Inside each leg of a walking toy a levelling rod swings about 9° each way, and both rods hang on this one cross shaft through the gear case, whose outer faces are at x = ±9.5 mm from the middle. The case's left half grips the shaft in a 2.97 mm bore from x = 3.5 to 8.3 and is counterbored 4.4 mm wide from there to its face, while the right half only guides it with 0.1 mm of play; each rod's sleeve has a 3.15 mm bore and runs from x = 9.8 to 28. The hip rod beside it ends at x = ±31, and a leg should find the two one after the other in assembly; a foot pulled sideways can bend the shaft at the case's face with up to about 0.6 N m, and the yearly need is 100,000.

The sleeves' bores fix the diameter at 3 mm, so the material has to answer the bending: 600 N mm / 2.65 mm³ = 226 MPa. A soft wire might keep a slight bend, and the rods would then bind. The shaft is therefore 42CrMo4, hardened after heading.

Heading also forms the one feature thicker than the wire: a collar 4.2 mm across and 1.2 mm long. It lands in the case's counterbore, stops the shaft at the right depth when it is pressed in, and finishes flush with the face, clear of the sleeve.

The length is 56 mm, so each end just fills its sleeve. It stays 3 mm shorter than the hip rod on each side, and the leg is already guided when it meets this shaft. Both ends taper to 1.8 mm over 0.9 mm to help the sleeves on.

CAD program (build123d, mm):

```python
"""Rod shaft, drawn along z: its z is the brief's x, from the middle of the gear case."""

from build123d import *

ROD_SHAFT = (3, 56)
CASE_X = 9.5
ROD_COLLAR = 1.2


def spot(axis, u, v, w):
    """The point that lies w along an axis and u, v across it."""
    return Vector(*{"x": (w, u, v), "y": (u, w, v), "z": (u, v, w)}[axis])


def turned(axis, profile, centre=(0, 0)):
    """A profile of (radius, place along the axis), revolved."""
    face = Face(Wire.make_polygon([spot(axis, centre[0], centre[1] + r, w) for r, w in profile]))
    return Solid.revolve(face, 360, Axis(spot(axis, *centre, 0), spot(axis, 0, 0, 1)))


def hip_profile(d, length):
    """A rod with long points, and a collar that stops it flush with the gear case."""
    r, half, point, collar = d / 2, length / 2, d / 5, (d + ROD_COLLAR) / 2
    return [(0, -half), (r - point, -half), (r, 1.5 * point - half), (r, CASE_X - ROD_COLLAR), (collar, CASE_X - ROD_COLLAR), (collar, CASE_X), (r, CASE_X),
            (r, half - 1.5 * point), (r - point, half), (0, half)]


with BuildPart() as shaft:
    add(turned("z", hip_profile(*ROD_SHAFT)))

result = shaft.part
```
